Neighbouring coils in this stator belong to different phases, with up to 650 V between them. Please design the barrier that stands in each of the twelve slots, 120,000 a year.

It stands on the slot's centre line, in a gap of 0.25 mm between two coils. Counted from the motor's axis, it has room from the slot liner's top at 17.75 mm to the slot's closure at 28.05. The liner is slid in afterwards and must pass freely. The core is 76 mm long. The coils stick out of it at both ends and grow outward: they're 83 mm long at 19.3 mm from the axis and 86 mm at 27.2. The barrier must outreach them everywhere. A circuit board lies 7 mm beyond the core's rear end. Resin fills what's left; expect up to 134 °C.

The gap sets the thickness: 0.25 mm of PEN film, which holds off far more than 650 V when sound. It's cut flat on a steel-rule die.

The piece is 10.2 mm wide. It reaches from 17.85 mm, 0.1 above the liner so that this can slide under it, to the closure at 28.05.

Its ends slope with the coils: 84 mm long at the inner edge and 87.2 at the outer. That puts it about 0.7 mm beyond the wire at the coils' inner side and 0.4 at their outer side, where the corner's round has begun, at each end. The longest edge stands 5.6 mm out of the core, so the board at 7 mm stays clear. Rounds of 1 mm at the corners ease it in between the bobbins.

The heat sets the material. The cheaper PET film is rated for about 130 °C in long-term use, 4 short of the 134 expected here, and a heat run of some hours is too short to show its ageing. PEN is rated for 155 °C, which leaves 21 in hand. The resin locks the film in place.

CAD program (FreeCAD, mm):

```python
"""Phase separator, cut from PEN film for 155 C and drawn flat about its own middle, which stands 22.95 mm from the motor's axis; +x points away from that axis, and y runs along the core."""

import FreeCAD as App
import Part
from FreeCAD import Vector

STACK = 76
SLOT_FLOOR = 17.5
FILM, STRIP_R, STRIP_PLAY = 0.25, 1, 0.1
CLOSURE_AT = 28.05
SEPARATOR_H = (4, 5.6)
SEPARATOR_AT = SLOT_FLOOR + FILM + STRIP_PLAY  # the liner slides in under it


def film_strip(corners):
    face = Part.Face(Part.makePolygon(corners + corners[:1]))
    strip = face.extrude(Vector(0, 0, FILM))
    upright = [e for e in strip.Edges if abs(e.CenterOfMass.z - FILM / 2) < 1e-4]
    return strip.makeFillet(STRIP_R, upright)


def strip_outline(width, left, right):
    """Corners of a strip of film, with the lengths of its two sides."""
    return [Vector(x * width / 2, y * length / 2, 0) for x, y, length in ((1, -1, right), (1, 1, right), (-1, 1, left), (-1, -1, left))]


def separator_outline():
    return strip_outline(CLOSURE_AT - SEPARATOR_AT, *(STACK + 2 * h for h in SEPARATOR_H))


def make_phase_separator():
    return film_strip(separator_outline())


result = make_phase_separator()
Part.show(result)
```
